One plate, 60 a year, carries a crawler's power electronics on the floor of a closed steel box and spreads their heat. From the chassis centre (x, y in mm), the floor is free for x ±332, y -119 to 296, with M6 studs at x 0, ±305 and y -88, 238.

Units take M5 screws, with 6 mm left below their feet:
- drives: x ±117, ±313; y 95, 205
- braking resistors: x ±90, ±310; y 42
- contactor: x 30; y 116, 184
- fuse: x -40; y ±53
- minus bar: x 40; y -63, 43
- relay: x 168, 282; y -88
- converter: x 157, 273; y -32
- precharge resistor: x 71, 135; y -30
- diode: x 78, 128; y -72
- receiver: x -275; y -70, 0

A circuit board's M3 standoffs, with 6 mm studs: x -235, -165, -95; y -82, -2.

Each braking resistor may give 2.8 kW for 15 s.

Heat settles the material and the thickness. Two braking resistors give 2 × 2.8 × 15 = 84 kJ in one long descent. A plate of 640 × 350 × 8 mm in 5052 aluminium weighs 4.8 kg and takes that with a mean rise of about 20 K, then passes it to the steel floor. Steel would spread it far worse. Even in aluminium the heat gets only some 60 mm in those 15 s, so under the resistors the plate is at first hotter than the mean.

The 8 mm also let me tap the plate itself. The units' screws reach 6 mm in, more than an M5's diameter, so there are no nuts to hold underneath and the plate lies flat on the floor. There are 28 threads M5 and six M3, all right through.

Six 7 mm holes drop over the floor's M6 studs, so the whole set can be wired on a bench and lowered in. The plate is laser-cut with 8 mm corners, then drilled and tapped, and stays bare.

CAD program (CadQuery, mm):

```python
"""Equipment plate. Lies on the box's floor and spreads the heat of the drives and their braking resistors into it."""

import cadquery as cq

SIDES = (-1, 1)
POLE_X = 40
BASE, BASE_Y = (640, 350, 8), 75
BASE_STUDS = [(x, BASE_Y + s * 163) for x in (-305, 0, 305) for s in SIDES]
STUD_HOLE = 7
SERVO_X = 215
SERVO_Y = 150
SERVO_FEET = [(i * 98, j * 55) for i in SIDES for j in SIDES]
DUMP_X = 200
DUMP_Y = 42
DUMP_FEET = [(s * 110, 0) for s in SIDES]
CONTACTOR_AT = (30, 150)
CONTACTOR_FEET = [(0, s * 34) for s in SIDES]
FUSE_AT = (-POLE_X, 0)
FUSE_FEET = [(0, s * 53) for s in SIDES]
BAR_AT = (POLE_X, -10)
BAR_FEET = [(0, s * 53) for s in SIDES]
RELAY_AT = (225, -88)
RELAY_FEET = [(s * 57, 0) for s in SIDES]
RESISTOR_AT = (103, -30)
RESISTOR_FEET = [(s * 32, 0) for s in SIDES]
DIODE_AT = (103, -72)
DIODE_FEET = [(s * 25, 0) for s in SIDES]
CONVERTER_AT = (215, -32)
CONVERTER_FEET = [(s * 58, 0) for s in SIDES]
RECEIVER_AT = (-275, -35)
RECEIVER_FEET = [(0, s * 35) for s in SIDES]
BOARD_AT = (-165, -42)
BOARD_HOLES = [(i * 70, j * 40) for i in (-1, 0, 1) for j in SIDES]
UNITS = [*(((s * x, y), feet) for s in SIDES for x, y, feet in ((SERVO_X, SERVO_Y, SERVO_FEET), (DUMP_X, DUMP_Y, DUMP_FEET))), (CONTACTOR_AT, CONTACTOR_FEET),
         (FUSE_AT, FUSE_FEET), (BAR_AT, BAR_FEET), (RELAY_AT, RELAY_FEET), (RESISTOR_AT, RESISTOR_FEET), (DIODE_AT, DIODE_FEET),
         (CONVERTER_AT, CONVERTER_FEET), (RECEIVER_AT, RECEIVER_FEET)]
UNIT_SCREWS = [(x + u, y + v) for (x, y), feet in UNITS for u, v in feet]
STANDOFFS = [(BOARD_AT[0] + x, BOARD_AT[1] + y) for x, y in BOARD_HOLES]

plate = (
    cq.Workplane("XY", origin=(0, BASE_Y, 0))
    .box(*BASE, centered=(True, True, False))
    .edges("|Z")
    .fillet(8)
)
for spots, d in ((BASE_STUDS, STUD_HOLE), (UNIT_SCREWS, 5), (STANDOFFS, 3)):
    plate = plate.faces(">Z").workplane(origin=(0, 0, 0)).pushPoints(spots).hole(d)

result = plate
```
